- This piece joins a toy frame's base to a beam that lies across it, higher up.
- Datum: the base's top face (z = 0), on the axis of an upright peg that stands 4.9 mm out of it. x points to the rear.
- The cross beam fills x = -5 to 5 and z = 10 to 20. Its 7.8 mm hole runs along x at z = 15. The rear 5 mm of that hole is taken by another peg, so only the front half is free.
- In front of the cross beam two claws leave a gap of 10 mm, centred on the peg.
- Loads: 11 N along x at z = 15, and 0.1 N m about the peg, at which the peg slips.
- Pushed together and pulled apart by children's fingers.
- Needed: 50,000 a year.

Only the front of the cross beam's hole is free, so the piece must reach round the beam. It becomes an L: a 10 mm block on the peg, under the beam, and a 2 mm plate that rises in front of it to z = 20. A 4.9 mm stud on the plate points back into the hole. At 9.9 mm wide, the plate fits between the claws.

The 11 N acts 5 mm above the block: 55 N mm on a 9.9 × 2 mm section is 8 MPa. That is safe, but a thin plate would flex and let the frame nod. A buttress 2 mm thick and 4.5 mm deep on its front makes the section about 13 times stiffer where it leaves the block.

It is moulded in ABS, which gives the socket a springy wall. The mould parts through the stud, and one slide forms the 8.8 mm deep socket.

The model, in build123d:

```python
"""Corner connector. An L that turns the base's upright hole into a stud for the cross beam; it lies on its side, the plate toward +y.
The origin is the middle of the block, 5 mm above the base: the brief's z is y + 5 here."""

import functools
import math
from build123d import *

GRID = 10  # hole pitch and beam section
HALF = GRID / 2
BORE = 7.8  # the kit's round hole
MOUTH_D, MOUTH_DEPTH = 8.3, 0.8
WALL = 1
DRAFT, ROUND_DRAFT, POCKET_DRAFT = 0.5, 0.75, 1  # flat sides; holes and arcs; pockets and studs
POCKET_SLOPE = math.tan(math.radians(POCKET_DRAFT))
LEAD = 0.3  # lead-in chamfer
EDGE = 0.2  # depth of the socket's lead-in, and overlap where solids join
GRIP = 0.05  # interference over the four ribs of every peg and stud; the hole's thin wall is their spring, and lets go at about 25 N
SLIP = 0.05  # clearance of the faces that only guide them
STUD_L, STUD_CAP, STUD_RIB = 4.9, 1.3, 1.2
PLATE_T, PLATE_GAP = 1.3, 0.7  # corner connector: the plate's top edge and the gap behind it
PLATE_GAP_DEPTH = 0.8  # below it the plate is full thickness
CORNER_W = 9.9
CORNER_SOCKET = 8.8
BUTTRESS_T, BUTTRESS_DEPTH = 2, 4.5  # rib on the plate's front, up to the stud's axis
BUTTRESS_FULL = (3, 7.8)  # it is full depth between these heights over the block's middle


def facing(origin, normal, x_dir=None):
    """The place of a feature on a face with that outward normal."""
    return Plane(origin=origin, x_dir=x_dir, z_dir=normal).location


def turned(points):
    """A solid of revolution about z, from its (radius, height) outline."""
    with BuildPart() as solid:
        with BuildSketch(Plane.XZ):
            Polygon(*points, align=None)
        revolve(axis=Axis.Z)
    return solid.part


def hole_radius(depth):
    """A kit hole narrows inward from its face and is BORE wide at half a beam's depth; studs and pegs have the same taper."""
    return BORE / 2 + (HALF - depth) * math.tan(math.radians(ROUND_DRAFT))


@functools.cache
def socket(depth):
    """The room of a kit hole below a face at z = 0: mouth, lead-in and seat."""
    step = MOUTH_DEPTH + EDGE
    return turned([(0, 0), (MOUTH_D / 2, 0), (MOUTH_D / 2 - 3 * MOUTH_DEPTH * POCKET_SLOPE, -MOUTH_DEPTH),
                   (hole_radius(step), -step), (hole_radius(depth), -depth), (0, -depth)])


def plug_side(start, end, fit):
    """The (radius, height) outline of a stud or peg up to its lead-in; fit is what it has more than the hole."""
    tip = hole_radius(end) + fit / 2
    return [(hole_radius(start) + fit / 2, start), (tip, end - LEAD), (tip - LEAD, end)]


def drafted(start, end, half_width):
    """An outline from start to end along y that is longest at x = 0 and drafted toward both sides."""
    lean = half_width * POCKET_SLOPE
    return [(0, start), (half_width, start + lean), (half_width, end - lean), (0, end), (-half_width, end - lean), (-half_width, start + lean)]


@functools.cache
def stud():
    """The kit's stud on z = 0: four ribs that grip, under a round cap that guides. Its mould opens along x."""
    cap = STUD_L - STUD_CAP
    ribs = [(hole_radius(z) + GRIP / 2, z) for z in (-WALL, cap - LEAD)]
    with BuildPart() as plug:
        with BuildSketch(Plane.XY.offset(-EDGE)):
            Polygon(*drafted(-STUD_RIB / 2, STUD_RIB / 2, HALF), align=None)
            Rectangle(STUD_RIB, GRID)
        extrude(amount=STUD_L)
        with BuildSketch(Plane.XZ):
            Polygon(*drafted(cap, STUD_L, HALF), align=None)
        extrude(amount=HALF, both=True)
        add(turned([(0, -WALL), *ribs, *plug_side(cap - SLIP, STUD_L, -SLIP), (0, STUD_L + WALL)]), mode=Mode.INTERSECT)
    return plug.part


def stud_on(seat, outward):
    """Adds a stud to the piece being built, whose mould opens along z."""
    with Locations(facing(seat, outward, (0, 0, 1))):
        add(stud())


back, top = -HALF - PLATE_GAP, HALF + GRID
front = back - PLATE_T
with BuildPart() as corner:
    with BuildSketch():
        Polygon((front, -HALF), (HALF, -HALF), (HALF, HALF), (-HALF, HALF), (-HALF, top - PLATE_GAP_DEPTH),
                (back, top - PLATE_GAP_DEPTH), (back, top), (front, top), align=None)
    extrude(amount=CORNER_W / 2, both=True, taper=DRAFT)
    with BuildSketch() as buttress:
        Polygon((front + EDGE, -HALF + WALL), (front + EDGE, GRID + EDGE),
                *[(front - BUTTRESS_DEPTH, y) for y in reversed(BUTTRESS_FULL)], align=None)
        fillet(buttress.vertices().group_by(Axis.X)[0], WALL)
    extrude(amount=BUTTRESS_T / 2, both=True)
    stud_on((-HALF, GRID, 0), (1, 0, 0))
    with Locations(facing((0, -HALF, 0), (0, -1, 0))):
        add(socket(CORNER_SOCKET), mode=Mode.SUBTRACT)

result = corner.part
```
